This wheel carries the middle of a rubber track on a small tracked mower. It turns on a fixed 20 mm axle whose centre lies 68 mm above the track's running face, between two frame cheeks 75 mm inboard and 57 mm outboard of the track's centre line. Spacers clamped between the cheeks hold the inner rings of its bearings on the axle, with 28 mm between the rings. The track has two rows of guide lugs, 35 mm apart at the root, and between them a row of pockets 18 mm wide and 36 mm long. Over the axle the wheel may rise through a window 38 mm wide and 150 mm long, cut in a plate 47 mm above the axle's centre. On a ridge it may carry 1.7 kN; on a 45 degree cross slope it takes 1.2 kN radially and 1.2 kN sideways at the tread. It runs in mud and wet grass at walking pace. 1,600 are needed a year.

The tread has to fit between the lugs and still bridge the pockets. At 32 mm wide it leaves 1.5 mm a side to the lugs, and inside its 1 mm chamfers it rests 6 mm on each side of a pocket.

Turning a 136 mm wheel from bar would waste most of it, so I sand-cast it in ductile iron: an 8 mm rim, a 7 mm web with low cross ribs, and a hub with 2 degrees of draft. Only tread, bore and hub ends need turning.

The side load sets the hub. Two sealed 6004 bearings stand 40 mm apart between centres; 1.2 kN at 68 mm puts 2.0 kN on each, and half the radial load makes 2.6, against a static rating of about 5 kN. Each bearing is pressed into a 41.98 mm seat against its own shoulder, with a 36 mm bore between. The two shoulders hold the wheel both ways along its axle, and a circlip groove secures the outer bearing in its seat.

The model, in build123d:

```python
"""Roller, drawn about its axle: z = 0 on the track's centre line, +z outboard."""

from math import radians, sin, tan
from build123d import *

ROLLER_R = 68
RIM_W, RIM_T, HUB_R, HUB_HALF, WEB, RIB_HALF = 32, 8, 28, 31, 7, 9
SEAT_D = 42
BEARING_W = 12
BEARING_OUT = 26
PRESS = 0.02
DRAFT = 2
CUT = Mode.SUBTRACT


def outline(points):
    """A face in XY through corners (x, y) or rounded corners (x, y, radius)."""
    edges, ends = [], []
    for before, corner, after in zip([points[-1], *points[:-1]], points, [*points[1:], points[0]]):
        at = Vector(*corner[:2])
        if len(corner) == 2:
            ends.append((at, at))
            continue
        u, v = (Vector(*before[:2]) - at).normalized(), (Vector(*after[:2]) - at).normalized()
        half = radians(u.get_angle(v)) / 2
        ends.append((at + u * corner[2] / tan(half), at + v * corner[2] / tan(half)))
        edges.append(Edge.make_three_point_arc(ends[-1][0], at + (u + v).normalized() * corner[2] * (1 / sin(half) - 1), ends[-1][1]))
    edges += [Edge.make_line(a[1], b[0]) for a, b in zip(ends, [*ends[1:], ends[0]]) if (a[1] - b[0]).length > 1e-6]
    face = Face(Wire(edges))
    return face if face.normal_at().Z > 0 else -face


def turn_about_z(half_section, mode=Mode.ADD):
    """Revolves corners (r, z) about z."""
    revolve(Plane.XZ * outline(half_section), Axis.Z, mode=mode)


def wheel_casting(radius, stock=0):
    """A ribbed disc wheel; stock is what the casting has to spare on its tread and hub ends, and is 0 for the finished wheel."""
    lean, rim, hub = tan(radians(DRAFT)), RIM_W / 2, HUB_HALF + stock
    half = [(HUB_R - hub * lean, hub), (HUB_R, WEB / 2, 4), (radius - RIM_T - 1, WEB / 2, 4), (radius - RIM_T, rim), (radius + stock, rim)]
    rib = [(9, WEB / 2 - 0.5), (3.3, WEB / 2 - 0.5, 3), (3, RIB_HALF, 2), (-3, RIB_HALF, 2), (-3.3, WEB / 2 - 0.5, 3), (-9, WEB / 2 - 0.5)]
    with BuildPart() as wheel:
        turn_about_z([(0, hub), *half, *[(radius + stock + rim * lean, 0)] * bool(stock), *[(p[0], -p[1], *p[2:]) for p in half[::-1]], (0, -hub)])
        with PolarLocations(0, 2, angular_range=180):
            add(Solid.extrude(Plane.YZ.offset(3 - radius) * outline(rib + [(-p[0], -p[1], *p[2:]) for p in rib]), (2 * radius - 6, 0, 0)))
    return wheel.part


WHEEL_CHAMFER, CLIP_GROOVE, WHEEL_BORE, SHOULDER_AT = 1, (44.5, 1.85), 36, BEARING_OUT - BEARING_W
radius = ROLLER_R

with BuildPart() as wheel:
    add(wheel_casting(radius))
    chamfer([e for e in wheel.edges().filter_by(GeomType.CIRCLE) if abs(e.radius - radius) < 0.01], WHEEL_CHAMFER)
    seat, groove = (SEAT_D - PRESS) / 2, CLIP_GROOVE[0] / 2
    turn_about_z([(0, -HUB_HALF), (seat + 0.6, -HUB_HALF), (seat, 0.6 - HUB_HALF), (seat, -SHOULDER_AT), (WHEEL_BORE / 2, -SHOULDER_AT), (WHEEL_BORE / 2, SHOULDER_AT), (seat, SHOULDER_AT), (seat, BEARING_OUT), (groove, BEARING_OUT),
                  (groove, BEARING_OUT + CLIP_GROOVE[1]), (seat, BEARING_OUT + CLIP_GROOVE[1]), (seat, HUB_HALF - 0.6), (seat + 0.6, HUB_HALF), (0, HUB_HALF)], CUT)

result = wheel.part
```
